Two upright drive housings on a rover's leg stand 195 mm apart between axes. Plates above and below already join them and take the bending. What is missing is the upright web between them, on one side only.

Datum is the point midway between the axes, at half the housings' height. Each housing offers a flat, flush with the other, from 24.5 to 47.5 mm out from the datum, with three M5 threads for the web 34.5 mm out, at heights of 0 and ±16 mm. Two spare threads in line with them, at ±32 mm, are shut by screws whose heads are 9.5 mm across and stand on the flat. The plates above and below are 96 mm apart.

The web carries the wheel's upward load from one housing to the other, 610 N at worst. It is exposed to stones, sand and rain. The other side stays open. We build 16 of these legs' webs a year.

A web between two flush flats can be a plain plate, so it is laser-cut from 3 mm 5052 sheet, tumbled and anodised. No bend is needed.

It is 91 mm long, which stops 2 mm short of the flats' outer ends, and 50 mm high, which leaves 9 mm from the outer holes' centres to the edge, clears the heads of the screws in the spare threads by 2.25 mm and stays well inside the 96 mm between the other plates. The corners are rounded by 2 mm.

Six 5.5 mm holes take the M5 screws. The load of 610 N acts half the hole spacing away from each row: 610 × 34.5 = 21 Nm. The outer screws, 32 mm apart, take 660 N each from that and 200 N upright, together 690 N. If friction failed, the hole's edge would see 690 / (5 × 3) = 46 MPa, far below the sheet's yield of 160 MPa or more. So clearance holes will do here, and the plate needs no dowels.

The part in FreeCAD (millimetres):

```python
"""Link side, drawn lying flat: x runs from axis to axis, y is height, both from the datum; z = 0 is the face that lies on the housings' flats."""

import FreeCAD as App
import Part
from FreeCAD import Vector

LINK = 195  # between the axes of the two housings
CLEAR = {3: 3.4, 4: 4.5, 5: 5.5, 6: 6.6, 8: 9}
LINK_T = 3
SIDE_START = 52
SIDE_H = 50
SIDE_SCREW_X = 63
SIDE_SCREW_STEP = 16

length = LINK - 2 * SIDE_START
plate = Part.makeBox(length, SIDE_H, LINK_T, Vector(-length / 2, -SIDE_H / 2, 0))
corners = [e for e in plate.Edges if e.BoundBox.ZLength > LINK_T / 2]
plate = plate.makeFillet(2, corners)

screw_x = LINK / 2 - SIDE_SCREW_X
holes = [
    Part.makeCylinder(CLEAR[5] / 2, LINK_T + 2, Vector(x, y, -1))
    for x in (-screw_x, screw_x)
    for y in (-SIDE_SCREW_STEP, 0, SIDE_SCREW_STEP)
]
plate = plate.cut(holes)

result = plate
Part.show(result)
```
